For a robot's shoulder gear, on the side where the motor goes in:

- It closes the grease-filled gear and carries the motor's adapter.
- Datum: the gear's rear face, z = 0, positive away from the gear.
- Gear housing: 142 mm outside, with a flat rear face from 110.1 mm outwards. Twelve M5 screws on a 132 mm circle pass through this part and the housing into the plate beyond.
- Motor adapter: 112 mm outside, seated at z = 14. Its 84 mm spigot reaches 3 mm in, and four M5 screws on a 102 mm circle enter 9 mm. It brings its own O-ring, 88 mm inside.
- Load: a 2.6 kg motor and about 4 N m of reaction.
- Room: 165 mm diameter.
- Grease must not escape along any screw.
- Yearly need: 400.

The adapter's seat sets the thickness at 14 mm. Gear and motor must share one axis, so the recess, its face at z = 0 and the 84 mm bore are turned in one chucking from aluminium 6061. The adapter's seat looks the other way and is faced in a second chucking, in soft jaws that bear on the z = 0 face and so keep the two parallel. A 3 mm rim, 150 mm outside, reaches over the gear's 142 mm edge to centre the cover.

An O-ring of 118 × 2 mm seals the gear's face. Its groove runs from 117.2 to 122.8 mm, which keeps it inside the twelve screw holes and on the gear's flat face.

The four adapter threads lie inside that seal, over the grease. They therefore have to be blind: M5, 10.3 mm deep, enough for the 9 mm of screw. The core drill goes to 11.9 mm, and about 0.8 mm of metal remains under its point. That is thin, so the threads are made in a jig that sets the depth. The motor's load is small for four M5 screws.

CAD program (FreeCAD, mm):

```python
"""Gear cover. Closes the shoulder gear's motor side and carries the adapter; z = 0 lies on the gear."""

import math
import FreeCAD as App
import Part
from FreeCAD import Vector

PITCH = {3: 0.5, 4: 0.7, 5: 0.8, 6: 1, 8: 1.25, 10: 1.5, 12: 1.75}
CORE = {3: 2.5, 4: 3.3, 5: 4.2, 6: 5, 8: 6.8, 12: 10.2}
CLEAR = {3: 3.4, 4: 4.5, 5: 5.5, 6: 6.6, 8: 9, 10: 11}
LEAD_IN = 0.5
UNIT_L = 56
ADAPTER_SPIGOT_D = 84
ADAPTER_PCD = 102
HAT_D = 142
HAT_L = 42
HAT_PCD = 132
HAT_N = 12
HAT_PILOT = 3
HAT_COVER_D = 150
HAT_SEAL = (118, 2, 2.8, 1.5)


def ring(pcd, count, start=0):
    """Points on a bolt circle."""
    return on_circle(pcd, [start + 360 * k / count for k in range(count)])


def on_circle(pcd, angles):
    return [(pcd / 2 * math.cos(math.radians(a)), pcd / 2 * math.sin(math.radians(a))) for a in angles]


HAT_COVER_T = UNIT_L - HAT_L  # from the gear's rear face to the adapter's seat
DOWN = Vector(0, 0, -1)


def above(z, points):
    """Places on a face that looks up: holes and screws go down from them."""
    return [Vector(x, y, z) for x, y in points]


def bore(shape, places, d, depth):
    return shape.cut([Part.makeCylinder(d / 2, depth, p, DOWN) for p in places])


def tap(shape, places, m, depth):
    """A blind thread, with its core hole two pitches deeper."""
    shape = bore(shape, places, m, depth)
    return bore(shape, places, CORE[m], depth + 2 * PITCH[m])


def turned(profile):
    """Revolves a half section of (diameter, z) corners about z."""
    points = [Vector(d / 2, 0, z) for d, z in profile]
    half = Part.Face(Part.makePolygon(points + points[:1]))
    return half.revolve(Vector(0, 0, 0), Vector(0, 0, 1), 360)


def seal_groove(seal, z, way):
    """Corners of an O-ring's groove in the face at z, from the inside out."""
    middle, width, floor = seal[0] + seal[1], seal[2], z + way * seal[3]
    return [(middle - width, z), (middle - width, floor), (middle + width, floor), (middle + width, z)]


c = LEAD_IN
cover = turned([(ADAPTER_SPIGOT_D, 0), *seal_groove(HAT_SEAL, 0, 1), (HAT_D, 0), (HAT_D, c - HAT_PILOT), (HAT_D + 2 * c, -HAT_PILOT), (HAT_COVER_D, -HAT_PILOT),
                (HAT_COVER_D, HAT_COVER_T - c), (HAT_COVER_D - 2 * c, HAT_COVER_T), (ADAPTER_SPIGOT_D + 2 * c, HAT_COVER_T), (ADAPTER_SPIGOT_D, HAT_COVER_T - c)])
cover = bore(cover, above(HAT_COVER_T, ring(HAT_PCD, HAT_N)), CLEAR[5], HAT_COVER_T)
cover = tap(cover, above(HAT_COVER_T, ring(ADAPTER_PCD, 4)), 5, 10.3)

result = cover
Part.show(result)
```
